- Top cover of a small indoor quadcopter: closes four guard rings and the rear body. 200,000 a year.
- Datum: middle of the rotors; x left, y aft, z up from the floor.
- Rotors at (±49, ±34), propellers 45 mm across. The lower rings, 56 inside and 70 outside, end at z 27 inside and 30.6 outside.
- 1.4 mm tapping screws rise from the frame at (±65.6, ±61.6) and (±73.3, ±12.9), seats at z 25.4, and at (±12.3, 49), seat at z 24.1.
- A lamp board hangs underneath from screws at (0, -4.4) and (0, 31.6), its top at z 39.2.
- A thumb works its switch through this part: (0, 38.1), top z 41.7, 1.6 N, travel 0.2.
- Icon film, 13.2 x 18.9, shows at (0, 9), sloping 9.5° down aft.
- The front cover meets it at y -13; a 6 mm hook catches at z 47.
- Sideways knock on a ring: 20 N.

The frame, the board and all the screws lie below this cover, so one moulding pulled straight up and down can do the four rings and the rear body without a seam. Polypropylene at 0.7 mm keeps it light and lets part of it bend.

Each ring's top flares down into its duct, from about z 32 at the rim to 27.5 at the bore, so air enters over a rounded mouth. Bosses of 2.8 and 2.9 mm reach down to each screw's seat. Under a bevelled frame, a recess of 13.6 x 19.2 takes the icon film behind a window of 12.2 x 18.

The power button is no extra piece. A C-shaped slit 1 mm wide frees a tongue 4.6 mm across, with a plunger 0.05 mm above the switch. Its neck is thinned to 0.4 mm over 1.5 mm. Moving 0.25 mm at 3.8 mm from the hinge turns it 0.066 rad, which strains the neck by 0.066 x 0.2/1.5 = 0.9%.

A lip runs on under the front cover, with a gap and a short rib for its hook.

The model, in FreeCAD:

```python
"""Upper shell. The tops of the four rings and the rear cover, with the panel frame and the power button's tongue."""

import math
import FreeCAD as App
import Part
from FreeCAD import Vector

ROTOR_X, ROTOR_Y = 49, 34
RING_R, DUCT_R = 35, 28
FLOOR_Z, LIP_Z, SEAM_Z = 23.4, 27, 30.6  # underside of the rings, seam in the ducts, seam round the outside
WAIST_R, FAIRING_ANGLE = 3, 121
WALL = 0.7
DRAFT = 0.55
BELL_TOP, BELL_DROP, BELL_R, BELL_SPREAD = 32.9, 15.4, 26, 3.2  # the flared mouth of a duct
SADDLE_RISE, SADDLE_X, SADDLE_REACH = 2.4, 16, (14, 10)  # the swelling where two rings meet the body
STUB_ANGLES = (-59, 41)
STUB_R = 32.2
STUB_SCREW_Z, STUB_SEAT_Z, RING_BOSS_D = 24.6, 25.4, 2.8
CANOPY_ROWS = [
    (-17, 18.2, 16.4, 42, 13.8, 51.1, 52.8), (-13, 18.3, 16.4, 41.5, 13.7, 50.7, 52.4), (9, 18.6, 16.5, 39.5, 13.5, 47.5, 49.2),
    (28, 18.5, 16.1, 37.6, 12.9, 44, 45.6), (44, 17.2, 14.9, 35.8, 11.9, 40.4, 42.1), (54, 16.1, 13.9, 34.4, 11.2, 37.6, 39.2),
    (63, 15.1, 13, 32.8, 10.4, 34.4, 35.7)]
TAIL_Y, TAIL_PROFILE = 36.5, ((22.7, 0), (24.5, 16), (25, SEAM_Z), (24, 44))  # the tail is round about this line: radius, height
CROSS_SEAM_Y = -13
SEAM_GAP = 0.3
CHEEK_Y, CHEEK_GAP_X, DECK_EDGE_X = -52, 17.8, 16.1
PANEL_Y, PANEL_Z, PANEL_SLOPE = 9, 49.8, 9.5
PANEL_FRAME = (16, 21.6)
PANEL_WINDOW = (12.2, 18)
PANEL_BEVEL = 0.55
BUTTON_Y, BUTTON_Z, BUTTON_D, BUTTON_SLIT, BUTTON_NECK = 36.6, 43.9, 6.6, 1, 3
HINGE_Y, HINGE_T, BUTTON_GAP, BUTTON_RISE = (33.4, 34.9), 0.4, 0.05, 0.3  # the neck is a living hinge, and the tongue stands a little proud
SIDE_LUG = (16.9, -20.4, -17.4, 34.6)  # on the deck, it backs the nose cover's side: outer x, y from and to, top
HOOK_W = 6
HOOK_Z = 47
BOARD_T = 0.8
PANEL_BOARD_Z = 38.4
PANEL_SCREWS = ((0, -4.4), (0, 31.6))
SWITCH_Y = 38.1
SWITCH_H = 2.5
TAIL_SCREWS = ((-12.3, 49), (12.3, 49))
SMALL_SCREW, BODY_SCREW = (1.4, 4), (1.4, 5)  # tapping screws: diameter, length
BOSS_D = 2.9
ROTORS = {"front left": (1, -1), "front right": (-1, -1), "rear left": (1, 1), "rear right": (-1, 1)}
CENTRES = [(sx * ROTOR_X, sy * ROTOR_Y) for sx, sy in ROTORS.values()]
SLOPE = math.tan(math.radians(DRAFT))
PANEL_PLANE = App.Placement(Vector(0, PANEL_Y, PANEL_Z), App.Rotation(Vector(1, 0, 0), -PANEL_SLOPE))


def polar(r, angle, centre=(0, 0)):
    return centre[0] + r * math.cos(math.radians(angle)), centre[1] + r * math.sin(math.radians(angle))


def ring_places(r, angle):
    """That point at the front left rotor, and its mirror images at the other three."""
    x, y = polar(r, angle)
    return [(sx * (ROTOR_X + x), sy * (ROTOR_Y - y)) for sx, sy in ROTORS.values()]


STUBS = [at for angle in STUB_ANGLES for at in ring_places(STUB_R, angle)]


def block(x0, x1, y0, y1, z0, z1):
    return Part.makeBox(abs(x1 - x0), abs(y1 - y0), abs(z1 - z0), Vector(min(x0, x1), min(y0, y1), min(z0, z1)))


def rib(x0, x1, y0, y1, root, tip):
    """A drafted rib or pocket along z, with these sizes at its tip."""
    (x0, x1), (y0, y1) = sorted((x0, x1)), sorted((y0, y1))
    frames = [path((x0 - g, y0 - g, z), (x1 + g, y0 - g, z), (x1 + g, y1 + g, z), (x0 - g, y1 + g, z)) for g, z in ((SLOPE * abs(tip - root), root), (0, tip))]
    return Part.makeLoft(frames, True, True)


def peg(d, root, tip, at=(0, 0)):
    """A drafted post or cored hole along z, of diameter d at its tip."""
    return Part.makeCone(d / 2 + SLOPE * abs(tip - root), d / 2, abs(tip - root), Vector(*at, root), Vector(0, 0, tip - root))


def rod(d, z0, z1, at=(0, 0)):
    return Part.makeCylinder(d / 2, abs(z1 - z0), Vector(*at, min(z0, z1)))


def across(points, x0, x1):
    """A side view (y, z) drawn out along x."""
    return Part.Face(path(*[(x0, y, z) for y, z in points])).extrude(Vector(x1 - x0, 0, 0))


def turned(points, at=(0, 0)):
    """A profile (radius, z) turned about an upright line."""
    solid = Part.Face(path(*[(r, 0, z) for r, z in points])).revolve(Vector(0, 0, 0), Vector(0, 0, 1), 360)
    return solid.translated(Vector(*at, 0))


def pilot(screw, mouth, end, at=(0, 0)):
    """The cored hole for a tapping screw, with its lead-in; beyond the thread it has draft."""
    r, way, depth = 0.39 * screw[0], math.copysign(1, end - mouth), abs(end - mouth)
    return turned([(0, mouth - way * 0.01), (r + 0.2, mouth - way * 0.01), (r, mouth + way * 0.3), (r, mouth + way * 2.5), (r - SLOPE * (depth - 2.5), end), (0, end)], at)


def path(*steps):
    """A closed outline: a point is reached by a line, a pair of points by an arc through the first."""
    edges, here = [], steps[0]
    for step in (*steps[1:], steps[0]):
        curved = isinstance(step, list)
        there = step[1] if curved else step
        if math.dist(here, there) > 1e-6:
            if curved:
                curve = Part.Arc(Vector(*here), Vector(*step[0]), Vector(*there))
            else:
                curve = Part.LineSegment(Vector(*here), Vector(*there))
            edges.append(curve.toShape())
        here = there
    return Part.Wire(edges)


def inset_line(points, wall):
    """A run of points (x, z) that goes up the left side and over the top, moved inward by the wall."""
    normals = [Vector(a[1] - b[1], b[0] - a[0], 0).normalize() for a, b in zip(points, points[1:])]
    pairs = zip([normals[0], *normals], [*normals, normals[-1]])
    line = []
    for (x, z), (m, n) in zip(points, pairs):
        shift = (m + n) * (wall / (1 + m.dot(n)))
        line.append((x + shift.x, z + shift.y))
    return line


def ring_plan(inset, z):
    """The outline of all four rings with their waists and tail fairings, drawn in by inset."""
    r, fillet_r, front, rear = RING_R - inset, WAIST_R + inset, (ROTOR_X, -ROTOR_Y), (ROTOR_X, ROTOR_Y)
    waist, nose = math.degrees(math.asin(ROTOR_Y / (RING_R + WAIST_R))), 220
    waist_centre, nose_centre = polar(RING_R + WAIST_R, waist, front), polar(RING_R + WAIST_R, nose, front)
    fairing = polar(r, FAIRING_ANGLE, rear)
    tail = polar(19, FAIRING_ANGLE + 90, fairing)
    side = [polar(fillet_r, 90, nose_centre), polar(fillet_r, 65, nose_centre), polar(r, nose, front), polar(r, -45, front), polar(r, waist, front),
            polar(fillet_r, 180, waist_centre), polar(r, -waist, rear), polar(r, 45, rear), fairing, tail]
    a, b = [(x, y, z) for x, y in side], [(-x, y, z) for x, y in side[::-1]]
    return path(a[0], a[1:3], a[3:5], a[5:7], a[7:9], a[9], b[0], b[1], b[2:4], b[4:6], b[6:8], b[8:10])


def ring_prism(inset, z0, z1):
    return Part.Face(ring_plan(inset, z0)).extrude(Vector(0, 0, z1 - z0))


def deck_height(x, y):
    """The top of the rings: two flared mouths that blend into a crest and rise to the body."""
    drops = [BELL_DROP / (1 + math.exp((math.hypot(x - ROTOR_X, y - cy) - BELL_R) / BELL_SPREAD)) for cy in (-ROTOR_Y, ROTOR_Y)]
    saddle = SADDLE_RISE * math.exp(-((x - SADDLE_X) / SADDLE_REACH[0]) ** 2 - (y / SADDLE_REACH[1]) ** 2)
    return BELL_TOP - sum(d ** 3 for d in drops) ** (1 / 3) + saddle


def under_deck(wall):
    """All that lies under the top of the left pair of rings, or a wall deeper."""
    def point(x, y):
        steep = math.hypot(1, (deck_height(x + 0.1, y) - deck_height(x - 0.1, y)) / 0.2, (deck_height(x, y + 0.1) - deck_height(x, y - 0.1)) / 0.2)
        return Vector(x, y, deck_height(x, y) - wall * steep)
    grid = [[point(11 + 2.5 * i, 2.5 * j) for j in range(-29, 30)] for i in range(31)]
    surface = Part.BSplineSurface()
    surface.interpolate(grid)
    return surface.toShape().extrude(Vector(0, 0, -40))


def both_sides(left):
    return [left, left.mirror(Vector(0, 0, 0), Vector(1, 0, 0))]


def tail_scrap(wall):
    """What lies behind the rounded tail."""
    profile = [(r - wall, z) for r, z in TAIL_PROFILE]
    return block(-30, 30, 48, 70, 1, 43).cut(turned([(0, 0), *profile, (0, profile[-1][1])], (0, TAIL_Y)))


def canopy(wall):
    """The rear top of the body, or with wall the room in it."""
    sections = []
    for y, w, kx, kz, cx, cz, crown in CANOPY_ROWS:
        line = inset_line([(w, SEAM_Z), (kx, kz), (cx, cz), (cx / 2, crown - (crown - cz) / 4), (-cx / 2, crown - (crown - cz) / 4)], wall * 1.03)
        a, b = [(x, y, z) for x, z in line[:3]], [(-x, y, z) for x, z in line[2::-1]]
        foot = [(side * line[0][0], y, SEAM_Z - 2 - wall) for side in (1, -1)]
        sections.append(path(foot[0], a[0], a[1:], [(0, y, crown - wall * 1.05), b[0]], b[1:], foot[1]))
    return Part.makeLoft(sections, True, False, False, 8).cut(tail_scrap(wall))


def panel_prism(width, length, r, sink, down, up=0):
    """A rounded rectangle on the panel's slope, or sunk below it, drawn out upright."""
    steps = []
    for i, (sx, sy) in enumerate(((1, 1), (-1, 1), (-1, -1), (1, -1))):
        centre = (sx * (width / 2 - r), sy * (length / 2 - r))
        start, middle, end = [(*polar(r, 90 * i + turn, centre), 0) for turn in (0, 45, 90)]
        steps += [start, [middle, end]]
    face = Part.Face(path(*steps))
    face.Placement = PANEL_PLANE * App.Placement(Vector(0, 0, -sink), App.Rotation())
    return face.translated(Vector(0, 0, up)).extrude(Vector(0, 0, -up - down))


canopy_room = canopy(WALL)
mid_canopy = canopy(WALL / 2)  # halfway into the wall
mid_deck = under_deck(WALL / 2)

rings = ring_prism(0, SEAM_Z, 40)
rings = rings.multiFuse([rod(2 * RING_R - 2.4, LIP_Z, SEAM_Z + 1, centre) for centre in CENTRES])
rings = rings.cut([rod(2 * DUCT_R, 20, 45, centre) for centre in CENTRES])
rings = rings.common(under_deck(0))

ring_room = ring_prism(WALL, 24, 40).common(under_deck(WALL))

# runs on under the nose cover
lip = canopy(WALL + 0.1).common(block(-12, 12, CROSS_SEAM_Y - 1.6, CROSS_SEAM_Y + 0.5, 45, 55))
lip = lip.fuse(mid_canopy.common(block(-12, 12, CROSS_SEAM_Y + SEAM_GAP / 2, CROSS_SEAM_Y + 1.2, 45, 55)))
lip = lip.cut(canopy(WALL + 0.1 + WALL))
lip = lip.cut(block(-HOOK_W / 2 - 0.5, HOOK_W / 2 + 0.5, -20, CROSS_SEAM_Y + SEAM_GAP / 2, 45, 55))
lip = lip.fuse(rib(-HOOK_W / 2, HOOK_W / 2, CROSS_SEAM_Y + SEAM_GAP / 2 + 0.06, CROSS_SEAM_Y + 1, 51.9, HOOK_Z))

panel_frame = panel_prism(*PANEL_FRAME, 2.1, 0, 1.5)
to_panel = PANEL_PLANE.inverse()
top_edges = [e for e in panel_frame.Edges if all(abs(to_panel.multVec(v.Point).z) < 1e-5 for v in e.Vertexes)]
panel_frame = panel_frame.makeChamfer(PANEL_BEVEL, top_edges)

cover = canopy(0).common(across([(CROSS_SEAM_Y + SEAM_GAP / 2, 60), (CROSS_SEAM_Y + SEAM_GAP / 2, SEAM_Z), (18, SEAM_Z), (20, SEAM_Z - 1), (42, SEAM_Z - 1), (44, SEAM_Z), (70, SEAM_Z), (70, 60)], -25, 25))
shell = cover.multiFuse(both_sides(rings))
shell = shell.cut(both_sides(ring_room))
shell = shell.cut(canopy_room)
shell = shell.cut([block(-DECK_EDGE_X, DECK_EDGE_X, -70, CROSS_SEAM_Y + SEAM_GAP / 2, 20, 40), block(-CHEEK_GAP_X, CHEEK_GAP_X, -70, CHEEK_Y, 20, 40)])
shell = shell.fuse(lip)
x, y0, y1, top = SIDE_LUG
shell = shell.multiFuse(both_sides(block(DECK_EDGE_X, x, y0, y1, SEAM_Z, top).cut(mid_deck)))

shell = shell.fuse(panel_frame)
shell = shell.cut(panel_prism(PANEL_WINDOW[0] + 1.4, PANEL_WINDOW[1] + 1.2, 1, WALL, 3))
shell = shell.cut(panel_prism(*PANEL_WINDOW, 0.7, 0, 2, 2))

crown = rod(BUTTON_D - 2 * BUTTON_SLIT - 0.3, BUTTON_Z - 3, BUTTON_Z + 3, (0, BUTTON_Y)).common(block(-5, 5, HINGE_Y[1], 45, 35, 50))
shell = shell.fuse(crown.common(canopy(-BUTTON_RISE)).cut(mid_canopy))
slit = rod(BUTTON_D, BUTTON_Z - 3, BUTTON_Z + 3, (0, BUTTON_Y))
slit = slit.cut(rod(BUTTON_D - 2 * BUTTON_SLIT, BUTTON_Z - 3, BUTTON_Z + 3, (0, BUTTON_Y)))
slit = slit.cut(block(-BUTTON_NECK / 2, BUTTON_NECK / 2, BUTTON_Y - BUTTON_D, BUTTON_Y, BUTTON_Z - 3, BUTTON_Z + 3))
shell = shell.cut(slit)
shell = shell.cut(block(-0.3, 0.3, HINGE_Y[1], BUTTON_Y + 0.6, BUTTON_Z - 3, BUTTON_Z + 3).cut(canopy(0.05)))
shell = shell.cut(block(-BUTTON_NECK / 2 - 0.3, BUTTON_NECK / 2 + 0.3, *HINGE_Y, BUTTON_Z - 3, BUTTON_Z + 3).common(canopy(HINGE_T)))

plunger = peg(1.4, BUTTON_Z, PANEL_BOARD_Z + BOARD_T + SWITCH_H + BUTTON_GAP, (0, SWITCH_Y))
bosses = [peg(BOSS_D, 55, PANEL_BOARD_Z + BOARD_T, at) for at in PANEL_SCREWS] + [peg(BOSS_D, 45, FLOOR_Z + WALL, at) for at in TAIL_SCREWS]
post_room = mid_canopy.fuse(block(-15, 15, 40, 53, 20, 30))
shell = shell.multiFuse([post.common(post_room) for post in (plunger, *bosses)])
shell = shell.multiFuse([half for at in STUBS if at[0] > 0 for half in both_sides(peg(RING_BOSS_D, 34, STUB_SEAT_Z, at).common(mid_deck))])
shell = shell.cut([pilot(SMALL_SCREW, STUB_SEAT_Z, STUB_SCREW_Z + SMALL_SCREW[1] + 0.55, at) for at in STUBS])
shell = shell.cut([pilot(SMALL_SCREW, PANEL_BOARD_Z + BOARD_T, roof, at) for at, roof in zip(PANEL_SCREWS, (50.3, 43.9))])
shell = shell.cut([pilot(BODY_SCREW, FLOOR_Z + WALL, 35.5, at) for at in TAIL_SCREWS])

result = shell.removeSplitter()
Part.show(result)
```
